- Rocker that passes the levelling motion from one link to the next at a robot's elbow. Datum: elbow axis; x to the right of the arm's middle plane, y ahead, z up.
- It turns on a 60 mm shaft in two taper roller bearings, 60 × 110 × 23.75, with outer end faces at x = 175 and 259. An 80 × 110 × 10 seal closes the inner side; an 11 mm lock nut and a 12 mm end cover go outside.
- Rear link: pivot at y = −423, z = 154, eye's middle at x = 375, pull 4.4 kN.
- Front link: pivot at y = 345, z = 289, eye's middle at x = 160, pull 5.5 kN.
- Each eye sits on a 50 mm stud whose collar rests 30 mm from the eye's middle. The stud is pressed in with 0.08 mm of interference, and a 60 mm retainer behind the boss, with an M12 screw into the stud, draws the collar down.
- A fixed collar ends at x = 156.
- It hangs 1.28 m out from the shoulder motor, so weight counts.
- 60 needed yearly.

Two link planes 215 mm apart have to meet in one light piece. A flat plate would need long, bending studs. Here the plate slants by 8°, which takes up 108 mm, and the studs stand on opposite faces, which takes up the rest.

Sand-cast A356, ordered heat-treated to T6, weighs about 40% as much as iron and suits 60 a year. The mould parts on the slanted plate. Pockets from both sides leave a 12 mm web inside a rim 38 mm deep.

The stud bosses are 50 mm thick. A stud pressed in over 43 mm, with 5.5 kN acting 30 mm outside, presses the bore with about 21 MPa at its edge. The press fit adds 56 MPa all round. Even if the full 77 acted all round, the 112 mm boss would be stressed to 167 MPa at its bore, against a yield of 180. The hub runs from x = 160, 4 mm clear of the collar, to x = 285. Its outer seat is 50 mm deep, so that lock nut and end cover lie inside. All bosses are machined square to the pivots, not to the plate.

The part in CadQuery (millimetres):

```python
"""Triangle."""

import math
import cadquery as cq

LEVEL_SIDE, LEVEL_REAR, LEVEL_FRONT = 450, 160, 40  # short sides of the levelling loops, and their angles
LOWER_LINK_X = 375
UPPER_LINK_X = 160
DRAFT, STOCK = 1.5, 4  # sand castings: degrees, and machining allowance


def polar(radius, angle):
    return radius * math.cos(math.radians(angle)), radius * math.sin(math.radians(angle))


REAR_PIN, FRONT_PIN = polar(LEVEL_SIDE, LEVEL_REAR), polar(LEVEL_SIDE, LEVEL_FRONT)


def side(x, y=0, z=0, way=1):
    """A face that looks to the right, or to the left with way = -1."""
    return cq.Plane((x, y, z), (0, 1, 0), (way, 0, 0))


def belt(*wheels):
    """The outline of a belt that runs anticlockwise round (u, v, radius); a negative radius is a hollow."""
    touches = []
    for (u0, v0, r0), (u1, v1, r1) in zip(wheels, wheels[1:] + wheels[:1]):
        turn = math.atan2(v1 - v0, u1 - u0) - math.acos((r0 - r1) / math.hypot(u1 - u0, v1 - v0))
        touches.append(math.degrees(turn))
    arcs = []
    for (u, v, r), start, end in zip(wheels, touches[-1:] + touches, touches):
        sweep_by = (end - start) % 360 if r >= 0 else -((start - end) % 360)
        offsets = [polar(r, start + sweep_by * t) for t in (0, 0.5, 1)]
        arcs.append([(u + du, v + dv) for du, dv in offsets])
    path = cq.Workplane("XY").moveTo(*arcs[0][0]).threePointArc(*arcs[0][1:])
    for first, middle, last in arcs[1:]:
        path = path.lineTo(*first).threePointArc(middle, last)
    return path.close()


def rounded(*corners):
    """The outline through corners (u, v, radius), given anticlockwise."""
    wheels = []
    for before, (u, v, r), after in zip(corners[-1:] + corners, corners, corners[1:] + corners[:1]):
        a = cq.Vector(before[0] - u, before[1] - v).normalized()
        b = cq.Vector(after[0] - u, after[1] - v).normalized()
        turn = b.cross(a).z
        centre = cq.Vector(u, v) + (a + b) * (r / abs(turn))
        wheels.append((centre.x, centre.y, math.copysign(r, turn)))
    return belt(*wheels)


def window(u, v, width, height, radius):
    """A rectangle with round corners about (u, v)."""
    corners = ((-1, -1), (1, -1), (1, 1), (-1, 1))
    return rounded(*[(u + a * width / 2, v + b * height / 2, radius) for a, b in corners])


def slab(outline, height, edge=0):
    """A cast body: the outline drawn upwards with draft, its outer edges rounded."""
    half = outline.extrude(height, taper=DRAFT)
    return half.faces(">Z").edges().fillet(edge) if edge else half


def turned(profile):
    """The profile of (radius, height) revolved about the Z axis."""
    return cq.Workplane("XZ").polyline(profile).close().revolve(360, (0, 0, 0), (0, 1, 0))


def boss(d, below, above, u, v, edge=3):
    """A round cast boss or core print, drafted to both sides of the parting plane."""
    low, high = (d / 2 - depth * math.tan(math.radians(DRAFT)) for depth in (below, above))
    under = [(0, -below), (low - edge, -below), (low, edge - below)]
    over = [(high, above - edge), (high - edge, above), (0, above)]
    return turned([*under, (d / 2, 0), *over]).translate((u, v, 0))


def seat(face, d, bore, depth, stock=STOCK + 1, lead=1):
    """The cutter for a machined face and the bore in it."""
    r = bore / 2
    section = [(0, -depth), (r, -depth), (r, -lead), (r + lead, 0), (d / 2, 0), (d / 2, stock), (0, stock)]
    return turned(section).val().moved(cq.Location(face))


EYE_PIN = 50
EYE_HALF = 25
EYE_GAP = 5
EYE_OFFSET = EYE_HALF + EYE_GAP  # from the boss that carries a stud to the middle of the eye on it
HUB_BORE = 110
HUB_BEARING = 23.75
HUB_HALF = 80
HUB_RING = 65
HUB_DEPTH = HUB_HALF - HUB_RING + HUB_BEARING
SEAT_FIT = -0.03  # seats of outer rings are bored to N7
STUD_SEAT = 45  # the seat is bored 1 mm deeper than this, and the stud fills 43 mm of it
FIXTURE = 8  # holes that hold a casting on the machine's table

TRIANGLE_SKEW, TRIANGLE_X, TRIANGLE_HUB = 8, 259, (160, 285)  # the plate slants in from the lower link to the upper one
SKEW_COS, SKEW_SIN = polar(1, TRIANGLE_SKEW)
TRIANGLE_PLANE = cq.Plane((TRIANGLE_X, 0, 0), (-SKEW_SIN, SKEW_COS, 0), (SKEW_COS, SKEW_SIN, 0))
TRIANGLE_ENDS = [(y / SKEW_COS, z) for y, z in (REAR_PIN, FRONT_PIN)]
END_COVER_DEPTH, TRIANGLE_BOSS = 50, 50

# The casting, drawn with its parting plane on XY
back, front = TRIANGLE_ENDS
plate = slab(belt((0, 0, 70), (*front, 46), (-20, 125, 150), (*back, 46)), 19, 7).mirror("XY", union=True)
pocket = slab(
    rounded((-385, 158, 12), (-80, 28, 30), (0, 110, 60), (80, 48, 20), (305, 285, 12), (-50, 254, 200)), 14, 5
).translate((0, 0, -20))
body = (
    plate.cut(pocket)
    .cut(pocket.mirror("XY"))
    .union(boss(116, 28, 39, *back))
    .union(boss(112, 33, 42, *front))
    .union(boss(160, 114, 41, 5, 0))
)

# Cores
for end in TRIANGLE_ENDS:
    body = body.cut(boss(34, 70, 80, *end))
body = body.cut(slab(window(-170, 165, 130, 52, 14), 50).mirror("XY", union=True))  # lifting slot

piece = cq.Workplane(obj=body.val().moved(cq.Location(TRIANGLE_PLANE)))
piece = piece.cut(
    cq.Workplane(side(100)).circle(220 / 2).extrude(TRIANGLE_HUB[0] - STOCK - 100)  # squares the end of the hub
).cut(cq.Workplane(side(135)).circle(94 / 2).extrude(312 - 135))

# Machining
rear_face, front_face = LOWER_LINK_X - EYE_OFFSET, UPPER_LINK_X + EYE_OFFSET
fixture = (
    cq.Workplane(side(322))
    .pushPoints([(-310, 155), (-90, 70), (90, 110), (215, 235)])
    .circle(FIXTURE / 2)
    .extrude(-110)
)
rear_retainer = cq.Workplane(side(rear_face - TRIANGLE_BOSS, *REAR_PIN, -1)).circle(64 / 2).extrude(11)
front_retainer = cq.Workplane(side(front_face + TRIANGLE_BOSS, *FRONT_PIN)).circle(64 / 2).extrude(19)

result = (
    piece.cut(fixture)
    .cut(seat(side(TRIANGLE_HUB[0], way=-1), 184, HUB_BORE + SEAT_FIT, HUB_DEPTH))
    .cut(seat(side(TRIANGLE_HUB[1]), 184, HUB_BORE + SEAT_FIT, END_COVER_DEPTH, 28))
    .cut(seat(side(rear_face, *REAR_PIN), 130, EYE_PIN, STUD_SEAT + 1, 21))
    .cut(seat(side(front_face, *FRONT_PIN, -1), 130, EYE_PIN, STUD_SEAT + 1, 30))
    .cut(rear_retainer)
    .cut(front_retainer)
)
```
